Housing over the rotor of a flail mower, between two end plates.

- Datum: rotor axis; x ahead, z up, y left from the middle.
- Blade tips: 170 mm radius, 51 m/s.
- End plates' inner faces at y ±555.
- A grille's foot, 4 mm thick, rests level at z 207, x -48 to 48, on M8 screws at x 0, y ±58 and ±175.
- A belt-shaft cover takes four M8 screws at y -400 and -500: two on the same level at x -38, two on an upright face at x -220, z 69.
- All eight screws are 16 mm long and turn into square M8 weld nuts, 6.5 mm high, inside the housing.
- Four uprights are welded on the rear wall, slope and top: 8 mm plates at y ±198.5 and 12 mm plates at y ±331. By them the lift carries the whole head, end plates and rotor included.
- Behind, 35 chains at 31 mm pitch hang from a 6 mm rod at (-242, 36); links are 16 mm wide, of 4 mm wire.
- A flap covers the front from (200, 121) on.
- Stones, wet grass, wear.
- 120 a year.

The shell must stop stones, pass the crop, carry chains and grille, and hold the end plates and rotor to the uprights. I fold it from one sheet of 4 mm S235, 1,110 mm wide, laser-cut with four bends. No seam then lies across the crop's path, and the mass is about 21 kg.

The section follows the blades in flats: an upright rear wall, a slope, a level top and a falling front. The top, set by the grille's foot, clears the tips by 33 mm and the slopes by nearly 50.

A 100 g stone at tip speed carries 130 J; whether 4 mm holds it is for a throw test.

With 1 kN on an end plate, the weight of some 100 kg, the shell takes 218 N m at the outer upright, 218 mm further in. Its folded section has a modulus of about 67 cm³, so that is some 3 MPa.

At the rear the sheet turns out into a 50 mm ledge. The chain rod lies on it, and each chain hangs through its own 19 × 5.5 mm slot, so the ledge spaces all 35 without brackets. The screw holes are 9 mm, each with its weld nut inside; the screw ends still clear the tips by 25 mm.

CAD program (CadQuery, mm):

```python
"""Head shell."""

import cadquery as cq

CLEAR = {3: 3.4, 4: 4.5, 5: 5.5, 6: 6.6, 8: 9, 10: 11, 12: 13.5, 14: 15.5, 16: 17.5}  # clearance holes
CHAIN_WIRE = 4
CHAIN_WIDTH = 16
GRILLE_FOOT_BOLTS = [(1400, y) for y in (-175, -58, 58, 175)]
ROTOR = (1400, 205)
HEAD_Y, HEAD_SIDE_T, SHELL_T, HEAD_TOP = 561, 6, 4, 412
SHELL = [(1130, 238), (1180, 238), (1180, 300), (1290, HEAD_TOP), (1500, HEAD_TOP), (1600, 326)]
SHAFT_COVER_SCREWS = ((1362, 274), (400, 500))  # x on the top and z on the back of the shell; their two y
HEAD_CHAINS = 35
HEAD_CHAIN_PITCH = 31
REAR_CURTAIN_X = 1158


def shifted(points, by):
    """A polyline moved to its left, with mitred corners."""
    spots, out = [cq.Vector(*p) for p in points], []
    for k, here in enumerate(spots):
        ways = [(spots[i + 1] - spots[i]).normalized() for i in (k - 1, k) if 0 <= i < len(spots) - 1]
        normals = [cq.Vector(-w.y, w.x) for w in ways]
        mitre = (normals[0] + normals[-1]) * (1 / (1 + normals[0].dot(normals[-1])))
        out.append((here.x + by * mitre.x, here.y + by * mitre.y))
    return out


def local(x, y, z):
    return (x - ROTOR[0], y, z - ROTOR[1])


def bends(points):
    """Picks the edges across the shell that run through the given corners of its section."""
    spots = [cq.Vector(*local(x, 0, z)) for x, z in points]
    return lambda edge: any((edge.Center() - spot).Length < 0.01 for spot in spots)


HEAD_IN = HEAD_Y - HEAD_SIDE_T

# The folded sheet: one face follows the points, and the metal lies to their right
far = shifted(SHELL, -SHELL_T)
shell = (
    cq.Workplane("XZ", origin=local(0, HEAD_IN, 0))
    .polyline(SHELL + far[::-1])
    .close()
    .extrude(2 * HEAD_IN)
)
# The first bend turns left, the others right
shell = shell.edges().filter(bends([SHELL[1]] + far[2:5])).fillet(SHELL_T)
shell = shell.edges().filter(bends([far[1]] + SHELL[2:5])).fillet(2 * SHELL_T)

chain_slots = (
    cq.Workplane("XY", origin=local(REAR_CURTAIN_X, 0, SHELL[0][1]))
    .rarray(1, HEAD_CHAIN_PITCH, 1, HEAD_CHAINS)
    .slot2D(CHAIN_WIDTH + 3, CHAIN_WIRE + 1.5)
    .extrude(-SHELL_T)
)

(top, back), spots = SHAFT_COVER_SCREWS
top_holes = (
    cq.Workplane("XY", origin=local(0, 0, HEAD_TOP))
    .pushPoints(GRILLE_FOOT_BOLTS + [(top, -y) for y in spots])
    .circle(CLEAR[8] / 2)
    .extrude(-SHELL_T)
)
back_holes = (
    cq.Workplane("YZ", origin=local(SHELL[1][0], 0, back))
    .pushPoints([(-y, 0) for y in spots])
    .circle(CLEAR[8] / 2)
    .extrude(SHELL_T)
)

result = shell.cut(chain_slots).cut(top_holes).cut(back_holes)
```
